Design the middle section of a micro servo's case, 500,000 a year. Datum: centre of the servo's base, X toward the output, Z up.

- Covers: outline 23×11.5 mm, joints at Z 7 and 15. Each has an inner rebate 0.5 wide and 0.65 deep, along 5.3 mm of the ends and 16.5 mm of the sides.
- Screws: four, 1.2 mm, at X ±10.1, Y ±4.35.
- Motor, from below: X −5.25, Ø10 with flats 8 apart, face at Z 12.5, boss Ø4×0.6, pinion Ø2.8 above it, torque 1.5 mN·m.
- Potentiometer, from below: X 5.75, 8 mm square with its corners cut by 1.8, face at Z 12.5, bush Ø3×1; hooks 1.6 wide at Y ±3.8 catch inward at Z 13.6.
- Control board, below the potentiometer: X 0.2 to 10.2, Z 3.8 to 4.6.
- Lead: three 1 mm wires at Z 3.3, squeezed down into the 3.15 mm slot in the bottom cover's output end.
- Pin: Ø1, X 0.25, from Z 12.7, pushing 15 N sideways.
- Greased gears: Ø9.36 on the pin from Z 13.65; Ø9.22 at X 5.75, Z 14.55–16.

Units enter from below and gears from above, so a 1 mm floor at Z 12.5 to 13.5 divides the part. Both rooms open straight, which suits a two-plate mould in ABS with 1 mm walls.

Four ribs hold the motor's flats against its torque. The motor's boss and the potentiometer's bush sit in bores with four flats, which crush by 0.02 mm and centre them. Windows in the floor take the hooks.

The pin presses into a 0.99 mm hole. The larger gear would pass the side walls, which stand 4.75 mm from the centre line, with only 0.07 mm to spare, so they are cut back to R4.83. That leaves about 0.85 mm of wall.

The other gear rests on a C-shaped rim. Its teeth would strike the two nearby R1.6 screw posts, so these are hollowed to R4.76 for 0.15 mm of clearance.

Lips 0.45 mm thick enter both covers. A tongue reaches down to Z 3.7 and presses on the lead.

The part in CadQuery (millimetres):

```python
"""Middle case."""

import math

import cadquery as cq

CASE_L, CASE_W, CASE_R = 23.0, 11.5, 0.8
WALL = 1.0
ROOM_R = 0.3
DRAFT = 0.5
LOW_JOINT, HIGH_JOINT = 7.0, 15.0
SEAM = 0.08  # broken edge at the upper joint
LIP_T, LIP_H, LIP_PLAY, LIP_END, LIP_SIDE, LIP_GAP = 0.45, 0.5, 0.05, 5.2, 16.4, 2.4  # stepped joints
SEAT_PLAY = 0.05
LEAD_IN = 0.1
END_PLAY = 0.05
CLEAR = 0.15  # where faces must not meet, so that the case closes on its joints
CRUSH = 0.02
SCREW_INSET = 1.4
SCREW_X, SCREW_Y = CASE_L / 2 - SCREW_INSET, CASE_W / 2 - SCREW_INSET
MOTOR_SCREWS = [(-SCREW_X, -SCREW_Y), (-SCREW_X, SCREW_Y)]
OUTPUT_SCREWS = [(SCREW_X, -SCREW_Y), (SCREW_X, SCREW_Y)]
CASE_SCREWS = MOTOR_SCREWS + OUTPUT_SCREWS
SCREW_CLEAR_D = 1.3
POST_R = 1.6
OUTPUT_X, CENTRES = (CASE_L - CASE_W) / 2, 5.5
PIN_X, MOTOR_X = OUTPUT_X - CENTRES, OUTPUT_X - 2 * CENTRES
WHEEL_1 = (0.2, 46, -0.75, 4.68, 4.37)
WHEEL_2 = (0.25, 36, -0.75, 4.61, 4.21)
FACE_1 = 0.7
WHEEL_GAP = 0.2
FLOOR_Z, FLOOR_T = 13.5, 1.0
UNDER_FLOOR_Z = FLOOR_Z - FLOOR_T
GEAR_1_Z = FLOOR_Z + CLEAR
GEAR_2_Z = GEAR_1_Z + FACE_1 + WHEEL_GAP
FIRST_WELL_R = WHEEL_1[3] + CLEAR
SECOND_WELL_R, SECOND_WELL_Z = WHEEL_2[3] + CLEAR, GEAR_2_Z - END_PLAY - CLEAR  # room for the second gear's teeth at the posts
PIN_D = 1.0
PIN_Z = 12.7
PIN_PRESS = 0.01
PIN_BOSS_D = 2.6
REST_R, REST_CUT, LEDGE_T = 2.5, 0.6, 0.3  # C-shaped rim that the second gear rests on, and the ledge on the wall under it
MOTOR_D = 10.0
MOTOR_FLATS = 8.0
MOTOR_NOSE_D = 4.0
MOTOR_Z, PARTITION_Z, PARTITION_T, PARTITION_W = UNDER_FLOOR_Z, 9.5, 1.2, 4.0
POT_W = 8.0
POT_BUSH_D = 3.0
HOOK_W = 1.6
HOOK_T = 0.45
HOOK_Y = 3.8
HOOK_BARB = 0.35
LEAD_D = 1.0
LEAD_Z = 3.3
LEAD_GRIP = 0.8
BOARD_T = 0.8
BOARD_Z = LEAD_Z + LEAD_D / 2
RIB_T, RIB_ROOT, RIB_X, RIB_Y = 1.0, 1.15, 1.4, 3.6


def level(z, x=0):
    return cq.Workplane("XY", origin=(x, 0, z))


def room_outline(round_motor=False):
    """The room between the walls and the corner posts; where the motor stands, two of the posts are hollowed to its can."""
    room = (
        cq.Sketch()
        .rect(CASE_L - 2 * WALL, CASE_W - 2 * WALL)
        .push(CASE_SCREWS)
        .circle(POST_R, mode="s")
        .reset()
    )
    if round_motor:
        room = room.push([(MOTOR_X, 0)]).face(motor_outline(-CLEAR)).reset()
    return room.clean()


def lip(z, h):
    """The inner half of the four walls, between the posts."""
    ends = level(z).rect(CASE_L - 2 * (WALL - LIP_T), LIP_END).extrude(h, taper=5)
    sides = level(z).rect(LIP_SIDE, CASE_W - 2 * (WALL - LIP_T)).extrude(h, taper=5)
    return ends.union(sides)


def pilot(z, x, d, h):
    """A wide bore with four flats, which crush a little and centre a boss of that diameter."""
    flats = level(z, x).rect(d - 2 * CRUSH, d - 2 * CRUSH).extrude(h)
    return level(z, x).circle(d / 2 + SEAT_PLAY).extrude(h).intersect(flats)


def motor_outline(inset=0.0):
    return cq.Sketch().circle(MOTOR_D / 2 - inset).rect(2 * MOTOR_D, MOTOR_FLATS - 2 * inset, mode="i")


lip_z, board_top, height = LOW_JOINT - LIP_H, BOARD_Z + BOARD_T + CLEAR, HIGH_JOINT - LOW_JOINT
thrust_z = GEAR_1_Z - END_PLAY

# The gear well above the floor, and the room below it
gear_well = (
    level(FLOOR_Z)
    .placeSketch(room_outline())
    .extrude(HIGH_JOINT + LIP_H - FLOOR_Z)
    .faces("<Z")
    .edges()
    .fillet(ROOM_R)
)
low_room = (
    level(lip_z)
    .placeSketch(room_outline(round_motor=True))
    .extrude(UNDER_FLOOR_Z - lip_z, taper=DRAFT)
    .faces(">Z")
    .edges()
    .filter(lambda e: e.Length() > CASE_W)
    .fillet(ROOM_R)
)

case = (
    level(LOW_JOINT)
    .placeSketch(cq.Sketch().rect(CASE_L, CASE_W).vertices().fillet(CASE_R))
    .extrude(height, taper=DRAFT)
    .faces(">Z")
    .edges()
    .chamfer(SEAM)
)
# Lips for both covers, with a lead-in
case = case.union(lip(HIGH_JOINT, LIP_H)).union(lip(LOW_JOINT, -LIP_H))
case = case.cut(gear_well).cut(low_room)
# The side walls stand back from the first gear
case = case.cut(level(FLOOR_Z, PIN_X).circle(FIRST_WELL_R).extrude(HIGH_JOINT + LIP_H - FLOOR_Z))
# and their lips are left out there
case = case.cut(level(HIGH_JOINT, PIN_X).rect(LIP_GAP, CASE_W).extrude(LIP_H))
# The two posts beside the second gear are hollowed to clear its teeth
second_well = level(SECOND_WELL_Z, OUTPUT_X).circle(SECOND_WELL_R).extrude(HIGH_JOINT - SECOND_WELL_Z, taper=-DRAFT)
case = case.cut(
    level(SECOND_WELL_Z)
    .pushPoints(OUTPUT_SCREWS)
    .circle(POST_R + CLEAR)
    .extrude(HIGH_JOINT - SECOND_WELL_Z, taper=-DRAFT)
    .intersect(second_well)
)
# A ledge under the second gear stiffens the end wall
case = case.union(
    level(FLOOR_Z, CASE_L / 2 - WALL)
    .rect(2 * LEDGE_T, 2 * SCREW_Y - POST_R)
    .extrude(GEAR_2_Z - 2 * WHEEL_GAP - FLOOR_Z, taper=DRAFT)
)
# The motor bears on the floor, between two posts and a partition; four ribs hold its flats
case = case.union(
    level(UNDER_FLOOR_Z, MOTOR_X + MOTOR_D / 2 + SEAT_PLAY + PARTITION_T / 2)
    .rect(PARTITION_T, PARTITION_W)
    .extrude(PARTITION_Z - UNDER_FLOOR_Z, taper=DRAFT)
)
case = case.union(
    level(UNDER_FLOOR_Z, MOTOR_X)
    .rarray(MOTOR_D / 3, MOTOR_FLATS + 2 * SEAT_PLAY + WALL, 2, 2)
    .rect(RIB_T, WALL)
    .extrude(LOW_JOINT - UNDER_FLOOR_Z, taper=DRAFT)
)
# An end rib guides the potentiometer in; two side ribs stand 0.8 clear of its cut corners
case = case.union(
    level(UNDER_FLOOR_Z, RIB_X)
    .rarray(1, 2 * RIB_Y + 1.5 * WALL, 1, 2)
    .rect(RIB_ROOT, 1.5 * WALL)
    .extrude(lip_z - UNDER_FLOOR_Z, taper=DRAFT)
)
case = case.union(
    level(UNDER_FLOOR_Z, OUTPUT_X + POT_W / 2 + SEAT_PLAY + WALL / 2)
    .rect(WALL, RIB_ROOT)
    .extrude(board_top - UNDER_FLOOR_Z, taper=DRAFT)
)
# Tongue that closes the lead's slot and squeezes the lead by a fifth
case = case.union(
    level(LOW_JOINT, (CASE_L - WALL - LIP_PLAY) / 2)
    .rect(WALL - 2 * LIP_PLAY, 3 * LEAD_D)
    .extrude(LEAD_Z + LEAD_GRIP / 2 - LOW_JOINT, taper=DRAFT)
)
# Thrust face round the pin, and the rest for the second gear
case = case.union(level(FLOOR_Z, PIN_X).circle(PIN_BOSS_D / 2).extrude(thrust_z - FLOOR_Z))
rest_y = math.sqrt(REST_R**2 - REST_CUT**2)
case = case.union(
    level(FLOOR_Z, OUTPUT_X)
    .moveTo(-REST_CUT, -rest_y)
    .threePointArc((REST_R, 0), (-REST_CUT, rest_y))
    .close()
    .extrude(GEAR_2_Z - END_PLAY - FLOOR_Z, taper=1)
)
# Pilots for the motor and the potentiometer, and windows for its hooks
for x, d, face in ((MOTOR_X, MOTOR_NOSE_D, MOTOR_Z), (OUTPUT_X, POT_BUSH_D, UNDER_FLOOR_Z)):
    case = case.cut(pilot(face, x, d, GEAR_2_Z - face))
    case = case.cut(level(face, x).circle(d / 2 + 2 * LEAD_IN).extrude(3 * LEAD_IN, taper=45))
case = case.cut(
    level(UNDER_FLOOR_Z - ROOM_R, OUTPUT_X)
    .rarray(1, 2 * HOOK_Y + HOOK_T + HOOK_BARB, 1, 2)
    .rect(HOOK_W + 2 * SEAT_PLAY, HOOK_T + HOOK_BARB + 2 * SEAT_PLAY)
    .extrude(FLOOR_T + 2 * ROOM_R)
)
# Screw holes, and the pin's seat
for h in (height / 2, -height / 2):
    case = case.cut(
        level(LOW_JOINT + height / 2)
        .pushPoints(CASE_SCREWS)
        .circle(SCREW_CLEAR_D / 2)
        .extrude(h, taper=-DRAFT)
    )
case = case.cut(level(PIN_Z, PIN_X).circle((PIN_D - PIN_PRESS) / 2).extrude(GEAR_1_Z - PIN_Z))
case = case.edges(
    cq.selectors.BoxSelector(
        (PIN_X - PIN_D, -PIN_D, thrust_z - LEAD_IN / 2),
        (PIN_X + PIN_D, PIN_D, thrust_z + LEAD_IN / 2),
        boundingbox=True,
    )
).chamfer(LEAD_IN)

result = case
```
